A small laboratory robot swivels on an upright aluminium spindle, 20 mm in diameter, in two 20 × 32 × 7 ball bearings. This part keeps the facing sides of the two bearings 25 mm apart while an M20 × 1 nut clamps both inner rings against the spindle's shoulder. The inner rings measure 23.8 mm across their outer edge, and the outer rings must stay free. The housing around it is bored to 29 mm. It turns with the spindle at up to 90° a second, indoors at up to 35 °C, and its only real load is the nut's clamping force. We need four a year.

The part is a plain sleeve that has to carry the clamping force squarely from one inner ring to the other. It is turned and bored from aluminium, like the spindle, so both grow alike with heat and the clamping stays even.

The length is 25 mm. The outside is 23.5 mm, just inside the inner rings' 23.8 mm edge, so it can't rub on the outer rings, and it clears the housing by 2.75 mm all round. The bore is 20.1 mm, which slides over the spindle without locating on it. That leaves a 1.7 mm wall.

All edges are broken by 0.2 mm. The end faces then bear between 20.5 and 23.1 mm, about 89 mm², so even 1 kN of clamping presses with only 11 MPa.

The part in build123d (millimetres):

```python
"""Spindle spacer."""

import math
from build123d import *

SWIVEL_BEARING = (20, 32, 7, 23.8)  # 6804
BREAK = 0.3  # lead-in chamfer
PILOT_PLAY = 0.1
BEARING_SPAN = 32
SPINDLE_SHOULDER_D = 23.5


def stepped(start, *steps):
    """Corners (r, z) of a row of (diameter, end) steps that begins at z = start."""
    corners = []
    for d, end in steps:
        corners += [(d / 2, start), (d / 2, end)]
        start = end
    return corners


def broken(outside, inside=(), edge=BREAK):
    """A turned piece's half section, up the outside and down the inside, with its square outer edges chamfered."""
    corners = [*outside, *(reversed(inside) if inside else [(0, outside[-1][1]), (0, outside[0][1])])]
    points = []
    for a, b, c in zip(corners[-1:] + corners, corners, corners[1:] + corners[:1]):
        before, after = math.dist(a, b), math.dist(b, c)
        turn = ((b[0] - a[0]) * (c[1] - b[1]) - (b[1] - a[1]) * (c[0] - b[0])) / before / after
        if b[0] > 0 and turn > 0.99 and min(before, after) > 2 * edge:
            points += [tuple(q + (p - q) * edge / run for p, q in zip(other, b)) for other, run in ((a, before), (c, after))]
        else:
            points.append(b)
    return points


def half_section(points, plane=Plane.XZ):
    with BuildSketch(plane) as sketch:
        with BuildLine():
            Polyline(*points, close=True)
        make_face()
    return sketch.sketch


def sleeve_section(d, bore, length, edge=BREAK):
    return broken(stepped(0, (d, length)), stepped(0, (bore, length)), edge)


def make_sleeve(d, bore, length, edge=BREAK):
    with BuildPart() as sleeve:
        revolve(half_section(sleeve_section(d, bore, length, edge)), Axis.Z)
    return sleeve.part


SPINDLE_SPACER = (SPINDLE_SHOULDER_D, SWIVEL_BEARING[0] + PILOT_PLAY, BEARING_SPAN - SWIVEL_BEARING[2], 0.2)

result = make_sleeve(*SPINDLE_SPACER)
```
